- Lower and rear walls of half the cross beam in a lift frame. A front plate and a sloping top skin close the box.
- Datum: centre line; y from the frame's front face; height from the ground.
- Sideways it fits between a link lug, outer face 45 off centre, and an arm plate at 440.
- Front plate: back face at y 6, lower edge at 745.
- Below its outer end stands a post of 6 mm plate, welded to its underside. The post's inner wall lies 355 to 361 off centre and runs from y 6 to 110.
- Top skin: underside 847 high at y 104, rising to the rear.
- Hose fittings pass through the front plate at height 792: one 250 left of centre, two at 151 and 262 right. Their nuts and hoses are reached from below.
- The central link pushes the beam with up to 25 kN along y.
- Outdoors, in brush. 50 a year.

Two missing walls of a box suggest one angle: 6 mm S355, laser cut and bent once at 90°. The bend replaces a corner weld. The lower wall reaches from y 6 to 110, and the rear wall stands up to the top skin.

With hinged ends, the 25 kN push bends the beam by 12.5 kN × 0.4 m = 5 kN·m beside the lugs. The closed box has a modulus of about 64,000 mm³ there, so it sees about 80 MPa.

A 180 × 46 window in the lower wall lets a spanner reach the fittings. It is centred 235 from the piece's outer end, so on both sides it spans 115 to 295 off centre. All three fittings are covered, and the window ends 60 short of the post's inner face. This takes a left and a right piece, each the mirror image of the other. The right piece would not serve on the left: its window would span 190 to 370 there, run 15 past the post's inner face, and leave 46 of that wall's top edge with nothing to be welded to. Both pieces are cut as the same blank; for the left one it is turned over before bending. The model below draws the right piece, mirrors it, and ends with the left one.

The model, in FreeCAD:

```python
"""Upper beam, left and right piece. x = 0 is the outer end of each, 440 off the centre line. The right piece is drawn, and its x runs to the left; the left piece is its mirror image."""

import math
import FreeCAD as App
import Part
from FreeCAD import Vector

PLATE = 6
HEAVY = 12
BEND_R = {2: 3, 3: 4, 4: 5, 6: 14}
KNEE_Y, TOP, RISE = 1160, 1170, 0.3
SLOPE = math.degrees(math.atan(RISE))
COS = math.cos(math.radians(SLOPE))
ARM_IN = 440
POST_DEEP = 110
WINDOW_TOP = 745
NOTCH_X = 33


def top_at(y, under=0):
    """Height of the sloping top, or of a face so far under it."""
    return TOP - RISE * (KNEE_Y - y) - under / COS


inner_y, inner_z, wall_top = POST_DEEP - PLATE, WINDOW_TOP + PLATE, top_at(POST_DEEP - PLATE, PLATE)

bend_y, bend_z = inner_y - BEND_R[PLATE], inner_z + BEND_R[PLATE]  # centre of the bend


def bend(r):
    """Quarter arc of the bend, from the flange to the wall."""
    d = r * math.sqrt(0.5)
    return Part.Arc(Vector(0, bend_y, bend_z - r), Vector(0, bend_y + d, bend_z - d), Vector(0, bend_y + r, bend_z)).toShape()


outside = bend(BEND_R[PLATE] + PLATE)  # outside of the bend
inside = bend(BEND_R[PLATE])  # inside of the bend
wall = Part.makePolygon([
    Vector(0, POST_DEEP, bend_z),
    Vector(0, POST_DEEP, wall_top),
    Vector(0, inner_y, wall_top),
    Vector(0, inner_y, bend_z),
])
flange = Part.makePolygon([
    Vector(0, bend_y, inner_z),
    Vector(0, PLATE, inner_z),
    Vector(0, PLATE, WINDOW_TOP),
    Vector(0, bend_y, WINDOW_TOP),
])
section = Part.Face(Part.Wire([outside] + wall.Edges + [inside] + flange.Edges))
beam = section.extrude(Vector(ARM_IN - NOTCH_X - HEAVY, 0, 0))

# for the spanner on the unions
opening = Part.makeBox(180, 46, PLATE, Vector(235 - 180 / 2, 43 - 46 / 2, WINDOW_TOP))
opening = opening.makeFillet(12, [e for e in opening.Edges if e.BoundBox.ZLength > PLATE / 2])

right = beam.cut(opening)
left = right.mirror(Vector(0, 0, 0), Vector(1, 0, 0))  # the same blank, turned over before bending

result = left
Part.show(result)
```
